- Takes the push of an air cylinder and passes it to both sides of a sliding carriage, which carries a coil winder's wire clamps.
- Datum: X from the carriage's middle, Y rearward from the cylinder rod's shoulder, Z from the rod's axis.
- Cylinder rod: at X 135, thread M10 x 1.25, 14 long, pointing forward from its shoulder at Y 0.
- Two side plates: inner faces at X ±254. One M6 screw comes through each at Y -8, Z 9 and goes 13 deep.
- Motion: 60 mm forward and back, once a winding cycle.
- Load: bore 32 at 6 bar. If the carriage jams, the whole force acts at X 135.
- Two-shift use in a workshop.
- One a machine, 150 a year.

Because the rod sits 135 mm off centre, the bar is a beam with an uneven load. The cylinder gives 804 mm² x 0.6 = 483 N, and the bending moment at the rod is 483 x 389 x 119 / 508 = 44 N m.

- **Section.** 16 mm deep and 26 mm high. The M10 thread takes 10 mm of that height, so 16 x 16² / 6 = 683 mm³ remains, and the stress is 44,000 / 683 = 64 N/mm². 6061-T6 yields at roughly four times that.
- **Thread.** It runs through all 16 mm, so the rod's 14 mm screw in fully and its shoulder seats on the rear face.
- **Shape.** The end screws lie 9 mm above the rod. A straight bar 16 mm high on their line would miss the rod's axis, so the middle reaches 10 mm lower and leaves 4 mm under the thread. Toward each end the underside rises again.
- **Making.** Profiled from flat bar and anodised; a jig places the M6 threads in the ends.

The part in FreeCAD (millimetres):

```python
"""Upper crossbar. The advance cylinder's rod is screwed into it."""

import FreeCAD as App
import Part
from FreeCAD import Vector

RIGHT = Vector(1, 0, 0)
BACK = Vector(0, 1, 0)


def pm(half, centre=0):
    return (centre - half, centre + half)


def mid(span):
    return (span[0] + span[1]) / 2


def size(span):
    return span[1] - span[0]


PITCH = {6: 1}
UPRIGHT_X, UPRIGHT_Y, UPRIGHT_Z = (254, 266), (300, 354), (689, 797)
WING_Y = (322, 338)
CROSSBAR_X, CROSSBAR_Y, UPPER_CROSSBAR_Z = pm(UPRIGHT_X[0]), (WING_Y[1], UPRIGHT_Y[1]), (771, UPRIGHT_Z[1])
CROSSBAR_NECK_X, CROSSBAR_END_Z = (217, 224), (781, UPRIGHT_Z[1])  # the upper bar's underside rises toward its ends
ADVANCE_THREAD_D, ADVANCE_AT = 10, (135, 780)


def screw_hole(d, length, grip, at, way):
    """Thread two pitches past the tip, and the tap drill two pitches further."""
    tapped_to = length - grip + 2 * PITCH[d]
    thread = Part.makeCylinder(d / 2, tapped_to, at, -way)
    drill = Part.makeCylinder((d - PITCH[d]) / 2, tapped_to + 2 * PITCH[d], at, -way)
    return thread.fuse(drill)


(low, top), (inner, outer), end = UPPER_CROSSBAR_Z, CROSSBAR_NECK_X, CROSSBAR_X[1]
half = [(inner, low), (outer, CROSSBAR_END_Z[0]), (end, CROSSBAR_END_Z[0]), (end, top)]
corners = half + [(-x, z) for x, z in half[::-1]]
points = [Vector(x, CROSSBAR_Y[0], z) for x, z in corners]
bar = Part.Face(Part.makePolygon(points + points[:1])).extrude(BACK * size(CROSSBAR_Y))
neck_edges = [e for e in bar.Edges if abs(abs(e.CenterOfMass.x) - outer) < 0.01]
bar = bar.makeFillet(7, neck_edges)

x, z = ADVANCE_AT
bar = bar.cut(Part.makeCylinder(ADVANCE_THREAD_D / 2, size(CROSSBAR_Y), Vector(x, CROSSBAR_Y[0], z), BACK))
for side in (-1, 1):
    at = Vector(side * end, mid(CROSSBAR_Y), mid(CROSSBAR_END_Z))
    bar = bar.cut(screw_hole(6, 25, size(UPRIGHT_X), at, RIGHT * side))

# the origin is in the middle of the underside
datum = Vector(0, mid(CROSSBAR_Y), low)
result = bar.translated(-datum)
Part.show(result)
```
